- Body of a server air duct, 250 mm long; positions run from its adjustable end.
- One side lies under a lip, on a 25 mm wide ledge. Heat sinks reach 80 mm above it, the cover 120 mm.
- The other meets a face 171 mm from the ledge's inner edge. Its slots, 33 mm above the ledge, are 9, 9.5, 13, 9.5 and 13 mm long, at 48.5, 82.5, 116, 161 and 220.5 mm, for 0.5 mm tongues. Hooks 2 mm thick, 2 mm shorter than these, stand 2.5 mm inside.
- An extension nests outside the first 64 mm. 2.5 mm rivets can join them in rows at 4, 20, 36 and 52 mm: roof 0, ±31.5, ±63 from middle; ledge wall 10, 46, 82 down; slot wall 10, 22, 44.5; ledge flange 3.5, 17.5 out.
- This end shortens by hand, three times 16 mm.
- 5,000 yearly; 70 °C air; flame-retardant.

The slots admit 0.5 mm, so the whole body is one 0.5 mm flame-retardant polycarbonate film, die-cut in one stroke and folded in a warm jig. The roof is 162 mm wide and the walls 94 and 61 mm high, which puts the two flanges 33 mm apart in height.

The slot-side flange is 9 mm wide, with five tapered 5 mm tabs. Windows 2.8 mm wide, centred 2.5 mm from its edge, clear the 2 mm hooks by 0.4 mm each side. They leave only 1.1 mm of film at the edge, which is the part's weak place.

Perforations at 16, 32 and 48 mm make the three strips. A knife cut 52 mm down the slot wall ends them, so the tabs stay when a strip goes. The rivet holes are 3 mm, to let the extension slide a little as both layers fold. Each crease is slit between short ties, which makes it easier to fold. The far ends of both flanges are stepped back.

The model, in FreeCAD:

```python
"""Shroud, lying on its roof: up here is down in the server, and the ledge is on the left.

The walls are drawn spread open, 45 and 52 degrees up from the roof's plane; fitted, they stand square to it.
X runs from the roof's middle, Y from the adjustable end, Z from the roof's inside face.
"""

import FreeCAD as App
import Part
from FreeCAD import Vector
from math import cos, radians, sin, tan

T = 0.5
FOLD_R = 0.5  # the tightest fold; the two layers nest about one centre
LENGTH = 250
ROOF = 162
LEFT_WALL, LEFT_ANGLE, LEFT_FLANGE = 94, 45, 25
RIGHT_WALL, RIGHT_ANGLE, RIGHT_FLANGE = 61, 52, 9
WALL_TIE, FLANGE_TIE = 1.5, 4
KNIFE = 0.05  # a knife takes no film out: its cut is drawn as a hairline
LEFT_STEP, LEFT_RELIEF = 9.5, 8
RIGHT_STEP, RIGHT_RELIEF = 2, 13
RIGHT_SETBACK = 9
CORNER_R = 1.2
TABS = [(48.5, 6.5), (82.5, 7), (116, 10.5), (161, 7), (220.5, 10.5)]
TAB_LENGTH, TAB_TAPER = 5, 1
TAB_TIP = RIGHT_FLANGE + TAB_LENGTH
WINDOW_AT, WINDOW_WIDTH, WINDOW_EXTRA = 6.5, 2.8, 1.5
STRIP, STRIPS = 16, 3
TEAR_LINES = [(i + 1) * STRIP for i in range(STRIPS)]
STRIP_SPLIT, STRIP_END = 30, 52
PERF_PITCH, PERF_TIE = 2.5, 0.7
NICK = 0.25  # what a tooth's bevel opens
HOLE = 3  # 0.5 larger than the rivets, so that the layers can slide as they fold
HOLE_EDGE, ROOF_PITCH = 4, 31.5
LEFT_FLANGE_HOLES = [-17.5, -3.5]
LEFT_WALL_HOLES = [-82, -46, -10]
ROOF_HOLES = [i * ROOF_PITCH for i in range(-2, 3)]
RIGHT_WALL_HOLES = [10, 22, 44.5]
GRIP = 2 * T
LEFT_A, RIGHT_A = radians(LEFT_ANGLE), radians(RIGHT_ANGLE)
LEFT_X, LEFT_Z = -ROOF / 2 - LEFT_WALL * cos(LEFT_A), LEFT_WALL * sin(LEFT_A)
RIGHT_X, RIGHT_Z = ROOF / 2 + RIGHT_WALL * cos(RIGHT_A), RIGHT_WALL * sin(RIGHT_A)


def tilted(x, z, angle):
    """A frame at x, z, turned about Y."""
    return App.Placement(Vector(x, 0, z), App.Rotation(Vector(0, 1, 0), angle))


left_flange = tilted(LEFT_X, LEFT_Z, 0)
left_wall = tilted(-ROOF / 2, 0, LEFT_ANGLE)
roof = tilted(0, 0, 0)
right_wall = tilted(ROOF / 2, 0, -RIGHT_ANGLE)
right_flange = tilted(RIGHT_X, RIGHT_Z, 0)
PANELS = [
    (left_flange, -LEFT_FLANGE, 0, LEFT_FLANGE_HOLES),
    (left_wall, -LEFT_WALL, 0, LEFT_WALL_HOLES),
    (roof, -ROOF / 2, ROOF / 2, ROOF_HOLES),
    (right_wall, 0, STRIP_END, RIGHT_WALL_HOLES),
]
CREASES = [
    (LEFT_ANGLE, 0, FLANGE_TIE),
    (LEFT_ANGLE, 0, WALL_TIE),
    (-RIGHT_ANGLE, 0, WALL_TIE),
    (-RIGHT_ANGLE, RIGHT_SETBACK, FLANGE_TIE),
]


def placed(shapes, frame):
    """Shapes drawn in a frame, as one compound."""
    compound = Part.makeCompound(shapes)
    compound.Placement = frame
    return compound


def opening(x, y, length, width):
    """A rectangle about x, y, through one layer of film."""
    return Part.makeBox(length, width, T, Vector(x - length / 2, y - width / 2, -T))


def hole_grid(holes, rows):
    return [(x, HOLE_EDGE + row * STRIP) for row in range(rows) for x in holes]


def slits(start, end, tie):
    """From where to where a crease is cut; both its ends are tied."""
    return [(y + tie, min(y + STRIP, end - tie)) for y in range(start, end, STRIP) if y + tie < end - tie]


def teeth(start, end):
    """The middles of a perforation's cuts, centred between start and end."""
    count = int((end - start - PERF_TIE) / PERF_PITCH)
    first = (start + end - (count - 1) * PERF_PITCH) / 2
    return [first + i * PERF_PITCH for i in range(count)]


def radii(depth):
    """The four folds' radii, depth behind the inside face."""
    wall, flange = FOLD_R + depth, FOLD_R + GRIP - depth
    return [flange, wall, wall, flange]


def skin(depth):
    """The corners of the channel's section, depth behind the inside face."""
    left, right = (depth * tan(radians(angle / 2)) for angle in (LEFT_ANGLE, RIGHT_ANGLE))
    corners = [(LEFT_X - LEFT_FLANGE, LEFT_Z), (LEFT_X - left, LEFT_Z), (-ROOF / 2 - left, 0),
               (ROOF / 2 + right, 0), (RIGHT_X + right, RIGHT_Z), (RIGHT_X + TAB_TIP, RIGHT_Z)]
    return [(x, z - depth) for x, z in corners]


def section():
    """One layer of film with its four folds."""
    points = [Vector(x, 0, z) for x, z in skin(0) + skin(T)[::-1]]
    outline = Part.makePolygon(points + points[:1])
    layer = Part.Face(outline).extrude(Vector(0, LENGTH, 0))
    for depth in (0, T):
        for (x, z), radius in zip(skin(depth)[1:-1], radii(depth)):
            corner = Vector(x, LENGTH / 2, z)
            fold = min(layer.Edges, key=lambda e: e.CenterOfMass.distanceToPoint(corner))
            layer = layer.makeFillet(radius, [fold])
    return layer


def pierced(layer):
    """Creases, holes and tear lines. They lie alike in both layers, so a strip or corner tears off both at once, rivets and all."""
    # Slits along the middle of each fold
    for (x, z), (angle, start, tie) in zip(skin(T / 2)[1:], CREASES):
        cuts = [
            Part.makeBox(KNIFE, far - near, 2 * T, Vector(-KNIFE / 2, near, -T))
            for near, far in slits(start, LENGTH, tie)
        ]
        layer = layer.cut(placed(cuts, tilted(x, z, angle / 2)))

    # Four rows of holes and three perforations across each panel
    for face, start, end, holes in PANELS:
        cuts = [
            Part.makeCylinder(HOLE / 2, T, Vector(x, y, -T))
            for x, y in hole_grid(holes, STRIPS + 1)
        ]
        cuts += [
            opening(x, y, PERF_PITCH - PERF_TIE, NICK)
            for y in TEAR_LINES
            for x in teeth(start, end)
        ]
        layer = layer.cut(placed(cuts, face))

    # Lengthwise perforation in the strips of the right wall
    cuts = [
        opening(STRIP_SPLIT, tooth, NICK, PERF_PITCH - PERF_TIE)
        for y in TEAR_LINES
        for tooth in teeth(y - STRIP, y)
    ]
    return layer.cut(placed(cuts, right_wall))


shroud = section()

# Relief in the left flange
relief = Part.makeBox(LEFT_FLANGE, LEFT_RELIEF, T, Vector(-LEFT_STEP - LEFT_FLANGE, LENGTH - LEFT_RELIEF, -T))
shroud = shroud.cut(placed([relief], left_flange))

# The right flange is trimmed round its relief and tabs
trim = Part.makeBox(TAB_LENGTH, LENGTH, T, Vector(RIGHT_FLANGE, 0, -T))
relief = Part.makeBox(TAB_TIP - RIGHT_STEP, RIGHT_RELIEF, T, Vector(RIGHT_STEP, LENGTH - RIGHT_RELIEF, -T))
trim = trim.fuse(relief).removeSplitter()
for y, width in TABS:
    tab = Part.makePolygon([
        Vector(RIGHT_FLANGE, y - width / 2, 0),
        Vector(TAB_TIP, y + TAB_TAPER - width / 2, 0),
        Vector(TAB_TIP, y + width / 2 - TAB_TAPER, 0),
        Vector(RIGHT_FLANGE, y + width / 2, 0),
        Vector(RIGHT_FLANGE, y - width / 2, 0),
    ])
    trim = trim.cut(Part.Face(tab).extrude(Vector(0, 0, -T)))
shroud = shroud.cut(placed([trim], right_flange))

# The knife cut that parts the strips from the right flange, and that flange's short end
corner = Vector(STRIP_END, 0, -TAB_TIP)
parting = Part.makeBox(KNIFE, STRIPS * STRIP, 2 * TAB_TIP, corner)
short_end = Part.makeBox(RIGHT_WALL, RIGHT_SETBACK, 2 * TAB_TIP, corner)
shroud = shroud.cut(placed([parting.fuse(short_end).removeSplitter()], right_wall))

# Round corners on reliefs and tabs
corners = [
    e for e in shroud.Edges
    if abs(e.tangentAt(e.FirstParameter).z) > 0.999 and e.CenterOfMass.y > HOLE_EDGE
]
shroud = shroud.makeFillet(CORNER_R, corners)

# A window at the root of each tab
windows = [opening(WINDOW_AT, y, WINDOW_WIDTH, width + WINDOW_EXTRA) for y, width in TABS]
shroud = shroud.cut(placed(windows, right_flange))

result = pierced(shroud)
Part.show(result)
```
